Outer left wall of the insulated hood on a firefighting robot. Coordinates: x to the robot's left from its middle, y rearward, z from the floor.

Below it, the hull cover's top is at z = 580, with M5 threads at x = 430 and y = -540, -250, 30 and 300. A lifting door closes the front. When shut, its rear edge runs from (y -604, z 611) to (-331, 1200), and its side face stands at x = 411 up to z = 1021, then leans in to x = 393 at z = 1200. The door's roof has its underside at z = 1198. The hood's back panel meets this wall along (-41, 1196), (202, 1021), (346, 683) and (346, 584). A fender's edge stands outside at x = 413 above z = 681.

The wall carries about 5 kg of insulating board on its inside and meets flame at 1000 °C. Thirty a year.

The wall has to run flush with the door in two planes, so it needs one crease at z = 1021, where the upper part leans in by about 6 degrees. That crease also stiffens a large sheet.

At 30 a year a pressed panel can't pay for its tool. I laser-cut 2 mm stainless 304 and fold it on the press brake. Mild steel would scale away in repeated fires.

The front edge follows the door's, 4 mm further back, so that the door can swing out without rubbing. The top ends at z = 1196, 2 mm under the door's roof. The rear edge follows the back panel, which is welded in against it.

A 30 mm flange turns outward at the foot and lies on the cover. Its four 5.5 mm holes match the threads, so the screws are driven from outside, with the insulation already bonded in. Cut edges are brushed round before painting.

The part in build123d (millimetres):

```python
"""Left hood side."""

import math
from functools import cache
from build123d import *

SIDES = (1, -1)
HULL_REAR = 745
HULL_TOP = 575
COVER_T = 5
BODY_SKIN = 2
COVER_Z = HULL_TOP + COVER_T
HOOD_HALF, ROOF_HALF, CREASE_Z, ROOF_Z = 411, 393, 1021, 1200
SEAM = ((-600, 611), (-327, ROOF_Z))
HOOD_BACK = ((-41, ROOF_Z - 4), (202, CREASE_Z), (346, 683), (346, 584))
HOOD_FOOT, HOOD_SCREW_YS = 30, (-540, -250, 30, 300)
REAR_SCREW_XS = (-250, 0, 250)
CLEAR = {3: 3.4, 4: 4.5, 5: 5.5, 6: 6.6, 8: 9, 10: 11, 12: 13}
FOOTED = (Align.CENTER, Align.CENTER, Align.MIN)


def holes(d, points, way, depth):
    """Flat-ended holes from each point along one direction."""
    with Locations(*[Plane(at, z_dir=way) for at in points]):
        Cylinder(d / 2, depth, align=FOOTED, mode=Mode.SUBTRACT)


def down(d, points, z, depth):
    holes(d, [(x, y, z) for x, y in points], (0, 0, -1), depth)


def facet_normal(facet):
    return sum((a.cross(b) for a, b in zip(facet, facet[1:] + facet[:1])), Vector()).normalized()


def facet_edges(facet):
    """Each edge with the direction that leads from it into the facet."""
    return [(a, b, facet_normal(facet).cross((b - a).normalized())) for a, b in zip(facet, facet[1:] + facet[:1])]


def shared_edge(a, b, facet):
    """The edge of the facet on which the edge from a to b lies, if there is one."""
    for c, d, into in facet_edges(facet):
        way = (d - c).normalized()
        if max((v - c).cross(way).length for v in (a, b)) < 0.3 and 0 < ((a + b) / 2 - c).dot(way) < (d - c).length:
            return c, d, into


def folded(facets, t, inward, beside=()):
    """Folded sheet of thickness t, with an inside radius of t, from the facets of its outer face; the metal lies toward inward of the first.

    Each facet is folded to the first one before it that it touches. Where it meets another, or one of a piece beside it, both stand back for a corner weld.
    """
    facets, beside = [[[Vector(v) for v in f] for f in group] for group in (facets, beside)]
    if facet_normal(facets[0]).dot(Vector(inward)) < 0:
        facets[0].reverse()
    parents = {}
    for k, facet in enumerate(facets[1:], 1):
        parents[k], way, (c, d, _) = next((j, b - a, e) for j in range(k) for a, b, _ in facet_edges(facet) if (e := shared_edge(a, b, facets[j])))
        if way.dot(d - c) > 0:
            facet.reverse()
    flats, tangents = [], {}
    for k, facet in enumerate(facets):
        normal, lines = facet_normal(facet), []
        for a, b, into in facet_edges(facet):
            j, other = next(((j, e[2]) for j, f in enumerate(facets + beside) if j != k and (e := shared_edge(a, b, f))), (None, None))
            back, fold = 0, j is not None and (parents.get(k) == j or parents.get(j) == k)
            if other is not None:
                turn, convex = math.pi - math.acos(into.dot(other)), other.dot(normal) > 0
                back = (t * convex + t * fold) * math.tan(turn / 2) + (0.2 if j < len(facets) and not fold else 0)
            lines.append((a + into * back, (b - a).normalized(), into, (j, turn, convex) if fold else None))
        points = [p + way * ((q - p).dot(into) / way.dot(into)) for (p, way, _, _), (q, _, into, _) in zip(lines[-1:] + lines, lines)]
        flats.append((Face(Wire.make_polygon(points)), normal))
        for a, b, (_, way, _, fold) in zip(points, points[1:] + points[:1], lines):
            if fold:
                tangents[k, fold[0]] = a, b, way, normal, *fold[1:]
    with BuildPart() as sheet:
        for k, (face, normal) in enumerate(flats):
            if k:
                (a, b, way, across, turn, convex), (c, d, *_) = tangents[parents[k], k], tangents[k, parents[k]]
                a, b = a + way * max(0, (d - a).dot(way)), b + way * min(0, (c - b).dot(way))
                axis = Axis(a + across * (2 * t if convex else -t), -way if convex else way)
                revolve(Face(Wire.make_polygon([a, b, b + across * t, a + across * t])), axis, math.degrees(turn))
            extrude(face, t, dir=normal)
    return sheet.part


def handed(part, side):
    """The piece for the left side as it is, or its mirror image for the right."""
    with BuildPart() as p:
        add(part)
        if side < 0:
            mirror(about=Plane.YZ, mode=Mode.REPLACE)
    return p.part


def along(line, z):
    """The y of a line of two (y, z) points at the height z."""
    (y0, z0), (y1, z1) = line
    return y0 + (y1 - y0) * (z - z0) / (z1 - z0)


def hood_x(z):
    return HOOD_HALF - max(0, z - CREASE_Z) * (HOOD_HALF - ROOF_HALF) / (ROOF_Z - CREASE_Z)


HOOD_SCREWS = [(s * (HOOD_HALF + 19), y) for s in SIDES for y in HOOD_SCREW_YS] + [(x, HULL_REAR + 19) for x in REAR_SCREW_XS]


def hood_side_facets():
    top = HOOD_BACK[0][1]
    lower = [(along(SEAM, SEAM[0][1]), COVER_Z + BODY_SKIN), SEAM[0], (along(SEAM, CREASE_Z), CREASE_Z), *HOOD_BACK[1:3], (HOOD_BACK[-1][0], COVER_Z + BODY_SKIN)]
    upper = [(along(SEAM, CREASE_Z), CREASE_Z), (along(SEAM, top), top), *HOOD_BACK[:2]]
    foot = [(HOOD_HALF, *lower[0]), (HOOD_HALF + HOOD_FOOT, lower[0][0] + HOOD_FOOT, lower[0][1]), (HOOD_HALF + HOOD_FOOT, *lower[-1]), (HOOD_HALF, *lower[-1])]
    return [[(hood_x(z), y, z) for y, z in facet] for facet in (lower, upper)] + [foot]


def hood_side(side):
    with BuildPart() as p:
        add(folded(hood_side_facets(), BODY_SKIN, (-1, 0, 0)))
        down(CLEAR[5], [(x, y) for x, y in HOOD_SCREWS if x > HOOD_HALF], COVER_Z + BODY_SKIN, BODY_SKIN)
    return handed(p.part, side)


@cache
def make_left_hood_side():
    return hood_side(1)


result = make_left_hood_side()
```
